Fit a pinion to a 10 mm coreless motor for a micro servo. The shaft is 0.8 mm across and ends 2.15 mm above the motor's front face; a 3.5 mm nose takes up the first 0.5 mm. The motor's small bearings must not be pushed on during fitting.

The pinion drives a 53-tooth steel wheel, module 0.15, 20°, shift −0.35, at 4.725 mm centres, with a ratio of 5.3. That wheel lies 1.2 to 1.8 mm above the motor's face. Around the pinion the case leaves a hole 2.3 mm across and 2.3 mm high.

It turns at up to 45,000 rpm and passes 7.8 mN m at a full stall. We need 5,000 a year. Our finest hob is coarser than this module.

Ten teeth follow from the ratio, and a shift of +0.3 gives them stouter roots. The tip diameter is 1.88 mm, which clears the 2.3 mm hole.

Each tooth engages far more often than any on the wheel. Its flanks see an estimated 1,000 MPa at the servo's rated torque, still to be tested, and brass would not bear that. I choose 16MnCr5 with a thin case. The teeth are too fine to hob here, so the pinion is metal injection moulded solid, then drilled and reamed while held by its teeth.

Only 0.175 mm of steel remains between bore and tooth root. A press fit would strain that wall and push on the motor's bearings. The bore is therefore 0.82 mm, slides on, and is bonded. The pinion is 1.5 mm long, much more than the 0.6 mm mesh needs, to give the bond area: over 1.3 mm of full contact, 7.8 ÷ (0.4 × π × 0.8 × 1.3) = 6 MPa at stall.

The model, in CadQuery:

```python
"""Motor pinion. z = 0 is its lower end, 0.65 mm above the motor's front face; its top is level with the shaft's end."""

import math
import cadquery as cq

EDGE_BREAK = 0.1


class Teeth:
    def __init__(self, module, angle, count, shift, addendum, dedendum, thinning):
        self.module = module
        self.angle = angle
        self.count = count
        self.shift = shift
        self.addendum = addendum
        self.dedendum = dedendum
        self.thinning = thinning


STAGE_1_PINION = Teeth(module=0.15, angle=20, count=10, shift=0.3, addendum=0.95, dedendum=1.4, thinning=0.02)
MOTOR_PINION_L = 1.5
GLUE_PLAY = 0.02
MOTOR_SHAFT_D = 0.8


def polar(r, angle):
    return (r * math.cos(angle), r * math.sin(angle))


def tip_d(teeth):
    return teeth.module * (teeth.count + 2 * teeth.shift + 2 * teeth.addendum)


def tooth_flank(teeth, top_d):
    """One flank of the tooth on +x as (radius, angle): the bottom of the gap, the end of the root's round, and five points of the involute."""
    alpha, pitch_r = math.radians(teeth.angle), teeth.module * teeth.count / 2
    base_r, root_r = pitch_r * math.cos(alpha), pitch_r + teeth.module * (teeth.shift - teeth.dedendum)
    thickness = teeth.module * (math.pi / 2 + 2 * teeth.shift * math.tan(alpha)) - teeth.thinning
    half = thickness / (2 * pitch_r) + math.tan(alpha) - alpha
    # The root is one full round, tangent to both flanks; under the base circle they run radially
    gap, start = math.pi / teeth.count - half, 0
    for _ in range(100):
        start = max(0, root_r / base_r - math.tan(math.pi / 4 - (gap + start) / 2))
    end = math.sqrt((top_d / 2 / base_r) ** 2 - 1)
    rolls = [start + (end - start) * k / 4 for k in range(5)]
    involute = [(base_r * math.hypot(1, roll), half - roll + math.atan(roll)) for roll in rolls]
    foot = involute[0] if start else (root_r / math.tan(math.pi / 4 - gap / 2), half)
    return [(root_r, math.pi / teeth.count), foot, *involute]


def gear_outline(teeth, top_d):
    """Involute teeth out to top_d, the first on +x."""
    root, foot, *involute = tooth_flank(teeth, top_d)
    step = 2 * math.pi / teeth.count
    outline = cq.Workplane("XY").moveTo(*polar(foot[0], -foot[1]))
    for k in range(teeth.count):
        def at(corner, side):
            return polar(corner[0], k * step + side * corner[1])

        rising = [at(corner, -1) for corner in involute]
        falling = [at(corner, 1) for corner in reversed(involute)]
        if foot != involute[0]:
            outline = outline.lineTo(*rising[0])
        outline = (
            outline.spline(rising[1:], includeCurrent=True)
            .threePointArc(at(involute[-1], 0), falling[0])
            .spline(falling[1:], includeCurrent=True)
        )
        if foot != involute[0]:
            outline = outline.lineTo(*at(foot, 1))
        outline = outline.threePointArc(at(root, 1), polar(foot[0], (k + 1) * step - foot[1]))
    return outline.close()


def turned(points):
    """A solid of revolution about z from its (radius, z) corners."""
    return cq.Workplane("XZ").polyline(points).close().revolve(360, (0, 0), (0, 1))


def seat(d, depth, lead_in):
    """A flat-bottomed bore from z = 0 with a chamfered mouth; it runs down if depth is negative."""
    return turned([(0, 0), (d / 2 + lead_in, 0), (d / 2, math.copysign(lead_in, depth)), (d / 2, depth), (0, depth)])


def motor_pinion_body():
    """Without its bore."""
    return gear_outline(STAGE_1_PINION, tip_d(STAGE_1_PINION)).extrude(MOTOR_PINION_L)


result = motor_pinion_body().cut(seat(MOTOR_SHAFT_D + GLUE_PLAY, MOTOR_PINION_L, EDGE_BREAK))
```
